On a robot's base motor a keyed pinion is pushed over the shaft until it meets a shoulder. Something must keep it there through constant reversals. That is this part's job, together with one M6 screw in the shaft's end.

Taking the pinion's end face as datum:

- the pinion's bore is 22 mm, and its keyway reaches 14.1 mm from the axis at the corners;
- the tooth roots lie on a 36.75 mm circle and must stay uncovered;
- the shaft's tip lies 5 mm inside the bore and must not be touched;
- a cast floor lies 6 mm outside the face, and neither part nor screw head may reach it.

The spur teeth give no axial thrust, so the screw's own pull is the load. The part runs in grease at up to 3,200 rpm. 400 are needed a year.

With only 6 mm to the floor, the screw head has to sink into the part. A plain disc does it, 30 mm across and 4 mm thick. It bears on the pinion from 11 to 15 mm radius, covers the keyway's corners at 14.1 mm, and stays well inside the tooth roots. Flat on the inside, it bridges the 5 mm gap to the shaft's tip, so the screw's pull goes into the pinion.

The 90° countersink is 3.5 mm deep and opens to 13.6 mm. The M6 head lies just below the surface, and 2 mm stays free to the floor. Below the cone, 0.5 mm of the 6.6 mm hole remains as a land.

I turn it from C45 bar, part it off and face the cut side. Being round, it runs without imbalance. Blackening is enough in grease.

The part in CadQuery (millimetres):

```python
"""Pinion washer."""

import cadquery as cq

PINION_WASHER = (30, 4)

# Revolved about Z from corners (r, z)
result = (
    cq.Workplane("XZ")
    .polyline(
        [
            (PINION_WASHER[0] / 2, 0),
            (PINION_WASHER[0] / 2, PINION_WASHER[1]),
            (6.8, PINION_WASHER[1]),
            (3.3, PINION_WASHER[1] - 3.5),
            (3.3, 0),
        ]
    )
    .close()
    .revolve(360, (0, 0, 0), (0, 1, 0))
)
```
